A laser cutting cell takes its power and signals through one connector at the foot of a column. This part closes the column's opening and carries that connector. Positions are from the opening's centre, x across and y up.
- Opening: 260 × 186 mm in a flat sheet face, with M4 nuts at (±120, ±108).
- Room on that face: 235 mm to each side, 140 mm up and down.
- Connector: body 108 × 34 mm through the centre, flange 140 × 43 mm outside, four M4 screws at (±65, ±16). They are driven from outside; nobody can reach behind.
- The plug is pushed home by hand.
- An earth lead of 4.5 mm passes out through a bought grommet for a 12 mm hole.
- The part itself needs an M5 earth point inside.
- Dust and spatter; 60 a year.

A flat cover with many holes is a laser job: DC01 sheet, powder coated. A thickness of 3 mm holds pressed-in nuts and stands the push of the plug.

The outline is 360 × 236 mm, so it laps the opening by 50 mm at the sides and 25 mm above and below. The four fixing holes of 4.5 mm lie in that lap. The connector gets a cutout of 112 × 35 mm. Round it are four 5.4 mm holes for self-clinching M4 nuts, since its screws are driven from the front.

The 12 mm lead hole sits at (−112, −74), clear of the connector's flange and 18 mm inside the opening's edge. A 5 mm hole at (80, 40) takes a clinched earth stud, whose seat stays free of powder. The outer edges are broken by 0.3 mm for the hands that fit it.

The part in CadQuery (millimetres):

```python
"""Entry panel."""

import cadquery as cq


def corners(x, y):
    return [(x, y), (-x, y), (-x, -y), (x, -y)]


CLEARANCE = {3: 3.4, 4: 4.5, 5: 5.5, 6: 6.6, 8: 9, 10: 11, 12: 13.5, 16: 18, 20: 22}  # ISO 273
EDGE_BREAK = 0.3  # at 45 degrees, on the cut edges of sheets, plates and castings too large to tumble
CLINCH = (5.4, 0.9, 7.9, 2)  # self-clinching nut M4: diameter and length of shank and body
PLATE_THICK = 3
SOCKET_CUTOUT = (112, 35)
SOCKET_HOLES = corners(65, 16)
ENTRY, EARTH_EXIT = (360, 236), (-112, -74)
EARTH_STUD = (5, 12)
PANEL_STUD_AT = (80, 40)
ENTRY_SCREWS = corners(ENTRY[0] / 2 - 60, ENTRY[1] / 2 - 10)

socket_cutout = cq.Sketch().rect(*SOCKET_CUTOUT).vertices().fillet(2)

panel = (
    cq.Workplane("XY")
    .box(*ENTRY, PLATE_THICK, centered=(True, True, False))
    .edges("|Z")
    .fillet(4)
    .faces("|Z")
    .edges()
    .chamfer(EDGE_BREAK)
)
panel = (
    panel.faces(">Z")
    .workplane(origin=(0, 0, PLATE_THICK))
    .placeSketch(socket_cutout)
    .cutThruAll()
    .pushPoints(SOCKET_HOLES)
    .hole(CLINCH[0])
    .pushPoints([EARTH_EXIT])
    .hole(12)
    .pushPoints([PANEL_STUD_AT])
    .hole(EARTH_STUD[0])
    .pushPoints(ENTRY_SCREWS)
    .hole(CLEARANCE[4])
)

result = panel
```
